Closing a micro servo from below, this cover also takes the thrust when a user presses an arm on: 50 N down at x 5.4. Heights count from the centre of its underside, x towards the lead. The case above meets it at z 5.8, 23 x 12.2 mm outside and 9.8 wide inside round the angle sensor, with a recess in its rim of 15.1 x 11.2 mm, 0.7 deep. The angle sensor that passes on the thrust has its flat underside at z 11.2, from x 0.9 to 9.9 and 8.4 wide, its two far corners cut off by 2.2. It is glued into a seat in the case above. A circuit board, 18 x 9.6, lies between z 2 and 2.8 and narrows to 5.6 beyond x 5.7; soldered tips reach down to z 1.4. On the board stands the motor, 10 mm round with flats that make it 8 long in x, centred at x -6.3. Four 1 mm screws at x ±9.95, y ±4.55 have heads 1.8 across and 0.6 high that seat at z 0.65 and mustn't stand out. A flat lead, 3.3 x 1.1, leaves the end wall centred on the joint. Quantity: 200,000 a year.

Two pillars rise from the floor to the sensor at z 11.2, one on each side of the narrowed board. Each touches the sensor on about 1.1 x 1.4 mm, so 50 N gives 16 MPa on average, and more at the edge nearer the thrust line. That line passes 0.6 mm outside the pillars, so the sensor's glue and its seat in the case above have to keep it from tipping. Up to the rim they are tied to the side walls, so only the upper 5.4 mm stands free.

The cover is injection moulded in ABS with 1 mm walls and 0.5° of draft, parted at the rim. The floor's top at z 1 clears the solder tips by 0.4.

Corner reliefs 0.65 deep sink the screw heads. Above them the corners are built up to z 1.95, which leaves at least 1.3 mm under each head and a ledge just below the board. The two corners by the lead go on as posts to the rim; at the other end the motor leaves no room for posts.

Two tongues, 15 x 0.45 and 0.6 high, enter the recess with 0.05 of play at each end. The lead's notch pinches it by 0.15, and a 0.2 mm ridge on its floor bites the insulation.

CAD program (FreeCAD, mm):

```python
"""Bottom cover."""

import math

import FreeCAD as App
import Part
from FreeCAD import Vector

CASE_L, CASE_W, CASE_R = 23, 12.2, 0.9  # at the rim; the draft takes the width down to 12.1 at the underside
DRAFT = 0.5
WALL = 1
LOWER_SEAM = 5.8
UPPER_SEAM = 16
EDGE_R, SEAM_EDGE = 0.2, 0.08
SCREW_X, SCREW_Y = 9.95, 4.55
SCREW_SPOTS = [(sx * SCREW_X, sy * SCREW_Y) for sx in (-1, 1) for sy in (-1, 1)]
POST_R, ROOM_R, SCREW_CLEAR = 1.55, 0.4, 1.3  # corner posts, inside corners, and the screws' way at the lower seam
LIP_H = 0.6
LIP_DRAFT = 3
FLOOR_R = 0.25
DECK_T = 1.2
CEILING = UPPER_SEAM - DECK_T
LEAD_PINCH = 0.15  # the notch is so much lower than the lead is thick
LEAD_BITE = 0.2
COVER_BITE_X = 10.75
RELIEF_R, RELIEF_H, RELIEF_DRAFT = 1.15, 0.65, 15
TONGUE_L, TONGUE_T = 15, 0.45
LEDGE_R, LEDGE_PLAY = 2.6, 0.05
PILLAR_X, PILLAR_L, PILLAR_Y, PILLAR_W = 5.9, 1.6, 3, 1.8  # two pillars carry the angle sensor, and through it the thrust
MOTOR_L = 12
MOTOR_Z = CEILING - MOTOR_L
POT_H = 3.6
POT_Z = CEILING - POT_H
BOARD_T = 0.8
BOARD_Z = MOTOR_Z - BOARD_T
CORE_WIRE_D = 1.1


def edges_at(shape, z):
    """The edges that lie level at height z."""
    return [e for e in shape.Edges if all(abs(v.Z - z) < 0.001 for v in e.Vertexes)]


def arc_wire(arcs, z):
    """A closed wire at height z through arcs (x, y, radius, start, end), joined by straight lines."""
    pieces = []
    for x, y, r, start, end in arcs:
        angles = [math.radians(a) for a in (start, (start + end) / 2, end)]
        pieces.append([Vector(x + r * math.cos(a), y + r * math.sin(a), z) for a in angles])
    edges = []
    for i, points in enumerate(pieces):
        edges.append(Part.Arc(*points).toShape())
        following = pieces[(i + 1) % len(pieces)][0]
        if points[2].distanceToPoint(following) > 1e-6:
            edges.append(Part.LineSegment(points[2], following).toShape())
    return Part.Wire(edges)


def rounded_rectangle(length, width, r, x=0, y=0):
    """A rounded rectangle about (x, y), as a function of height and inset."""
    dx, dy = length / 2 - r, width / 2 - r

    def outline(z, inset):
        return arc_wire([
            (x + dx, y - dy, r - inset, -90, 0),
            (x + dx, y + dy, r - inset, 0, 90),
            (x - dx, y + dy, r - inset, 90, 180),
            (x - dx, y - dy, r - inset, 180, 270),
        ], z)
    return outline


def rectangle(length, width, x=0, y=0):
    """A sharp rectangle about (x, y), as a function of height and inset."""
    def outline(z, inset):
        dx, dy = length / 2 - inset, width / 2 - inset
        corners = [(-dx, -dy), (dx, -dy), (dx, dy), (-dx, dy), (-dx, -dy)]
        return Part.makePolygon([Vector(x + px, y + py, z) for px, py in corners])
    return outline


def room_outline(z, inset):
    """The inside of a case piece at its rim, between its corner posts."""
    cx, cy = CASE_L / 2 - WALL - ROOM_R, CASE_W / 2 - WALL - ROOM_R
    # the posts stand equally far from the end wall and the side walls
    off = cx - SCREW_X
    reach = math.sqrt((POST_R + ROOM_R) ** 2 - off ** 2)
    t = math.degrees(math.atan2(off, reach))
    r, post_r = ROOM_R - inset, POST_R + inset
    return arc_wire([
        (SCREW_X - reach, -cy, r, -90, t),
        (SCREW_X, -SCREW_Y, post_r, 180 + t, 90 - t),
        (cx, -SCREW_Y + reach, r, -90 - t, 0),
        (cx, SCREW_Y - reach, r, 0, 90 + t),
        (SCREW_X, SCREW_Y, post_r, -90 + t, -180 - t),
        (SCREW_X - reach, cy, r, -t, 90),
        (-cx, cy, r, 90, 180),
        (-cx, -cy, r, 180, 270),
    ], z)


def screw_ways():
    bottom_r = SCREW_CLEAR / 2 - LOWER_SEAM * math.tan(math.radians(DRAFT))
    return [Part.makeCone(bottom_r, SCREW_CLEAR / 2, LOWER_SEAM, Vector(x, y, 0)) for x, y in SCREW_SPOTS]


def lead_notch():
    """The lead's way through the end wall, half in the cover and half in the case above, which pinch it."""
    width, height = 3 * CORE_WIRE_D + 0.1, CORE_WIRE_D - LEAD_PINCH
    notch = Part.makeBox(4 * WALL, width, height,
                         Vector(CASE_L / 2 - 2 * WALL, -width / 2, LOWER_SEAM - height / 2))
    return notch.makeFillet(ROOM_R, [e for e in notch.Edges if e.BoundBox.XLength > WALL])


def lead_ridge(x, side):
    """A round ridge across the notch: side is 1 on its roof and -1 on its floor."""
    length = 3 * CORE_WIRE_D + ROOM_R
    z = LOWER_SEAM + side * (CORE_WIRE_D - LEAD_PINCH) / 2
    return Part.makeCylinder(LEAD_BITE, length, Vector(x, -length / 2, z), Vector(0, 1, 0))


def drafted(outline, z, height, angle=DRAFT):
    """The outline drawn from level z through height, up or down, narrowing as it goes."""
    inset = abs(height) * math.tan(math.radians(angle))
    return Part.makeLoft([outline(z, 0), outline(z + height, inset)], True, True)


def room(outline, z, height):
    """A drafted hollow from its rim at level z, rounded where it ends."""
    hollow = drafted(outline, z, height)
    return hollow.makeFillet(FLOOR_R, edges_at(hollow, z + height))


inside = room(room_outline, LOWER_SEAM, WALL - LOWER_SEAM)
# ledges under the board's corners
inside = inside.cut([Part.makeCylinder(LEDGE_R, BOARD_Z - LEDGE_PLAY - WALL, Vector(x, y, WALL))
                     for x, y in SCREW_SPOTS])

cover = drafted(rounded_rectangle(CASE_L, CASE_W, CASE_R), LOWER_SEAM, -LOWER_SEAM)
cover = cover.makeFillet(EDGE_R, edges_at(cover, 0))
cover = cover.makeChamfer(SEAM_EDGE, edges_at(cover, LOWER_SEAM))
cover = cover.cut(inside)

# pillars under the angle sensor, tied to the side walls up to the rim
for width, top in ((PILLAR_W, POT_Z), ((CASE_W - WALL) / 2 - PILLAR_Y, LOWER_SEAM)):
    pillars = [drafted(rounded_rectangle(PILLAR_L, width, EDGE_R,
                                         PILLAR_X + PILLAR_L / 2, side * (PILLAR_Y + width / 2)),
                       WALL, top - WALL)
               for side in (-1, 1)]
    cover = cover.multiFuse(pillars).removeSplitter()

tongues = [drafted(rectangle(TONGUE_L, TONGUE_T, 0, side * (CASE_W / 2 - WALL + TONGUE_T / 2)),
                   LOWER_SEAM, LIP_H, LIP_DRAFT)
           for side in (-1, 1)]
cover = cover.multiFuse(tongues).removeSplitter()

# corner reliefs for the screw heads
reliefs = [drafted(rounded_rectangle(4 * RELIEF_R, 4 * RELIEF_R, RELIEF_R,
                                     sx * (SCREW_X + RELIEF_R), sy * (SCREW_Y + RELIEF_R)),
                   0, RELIEF_H, RELIEF_DRAFT)
           for sx in (-1, 1) for sy in (-1, 1)]
cover = cover.cut(reliefs)

cover = cover.cut(lead_notch())
cover = cover.fuse(lead_ridge(COVER_BITE_X, -1)).removeSplitter()
cover = cover.cut(screw_ways())

result = cover.removeSplitter()
Part.show(result)
```
